- Stiff front edge of a flapping wing 14 mm long. Two identical pieces sandwich a 25 µm hinge film, with 12 µm of adhesive on each side.
- Datum: x outward from the wing's root, y up from the hinge's middle line.
- The film must stay bare up to y 0.35 along the whole wing, from x 0 to 14.
- The root is glued into a fork 0.5 mm wide, which grips from x -0.7 to 0.76 and reaches up to y 0.9. Its stops meet the root's back edge at x -0.7 and its underside at y 0.35. The wing sits up to 12° askew in it.
- Bending at the root: 0.5 N·mm, across the film's plane, reversing at 330 Hz.
- Inertia about the root limits the beat, so weight near the tip costs most.
- 80 a year.

Weight toward the tip hurts most, so the spar tapers: 0.3 mm wide at x 1.8, down to 0.14 mm at the tip. Its lower edge is one straight line at y 0.35, which is the edge of the hinge.

At the root it grows into a tab 0.55 mm high, from x -0.7 to 0.9, which fills the fork's height. Its square heel meets the stops. Beyond the fork the tab slopes down into the spar.

Carbon ply of 0.07 mm makes the pair and the film 0.19 mm thick together, which leaves room to sit askew in the 0.5 mm fork. At x 1.8 the two plies have a second moment of 1.66 × 10⁻⁴ mm⁴, so the full 0.5 N·mm gives 0.5 × 0.0945 / 1.66 × 10⁻⁴ = 285 MPa, modest for this laminate with most fibres lengthwise.

It is laser cut, and stays in its sheet through the pressing.

The part in FreeCAD (millimetres):

```python
"""Leading spar."""

import FreeCAD as App
import Part
from FreeCAD import Vector

PLY = 0.07  # thin carbon laminate, itself of three layers: fibres along x, at -45 degrees to x, and along x
HINGE_LENGTH = 1.8
WING_LENGTH = 14.0
PITCH_GAP = 0.7
SPAR_W, TIP_W = 0.3, 0.14
ROOT_TAB_X, ROOT_TAB_Y = (-0.7, 0.9, 1.8), HINGE_LENGTH / 2  # where it starts, begins to fall and ends; the y of its top edge


def spar_outline():
    start, shoulder, end = ROOT_TAB_X
    edge = PITCH_GAP / 2
    points = [
        Vector(start, edge, 0),
        Vector(WING_LENGTH, edge, 0),
        Vector(WING_LENGTH, edge + TIP_W, 0),
        Vector(end, edge + SPAR_W, 0),
        Vector(shoulder, ROOT_TAB_Y, 0),
        Vector(start, ROOT_TAB_Y, 0),
    ]
    return Part.Face(Part.makePolygon(points + points[:1]))


result = spar_outline().extrude(Vector(0, 0, PLY))
Part.show(result)
```
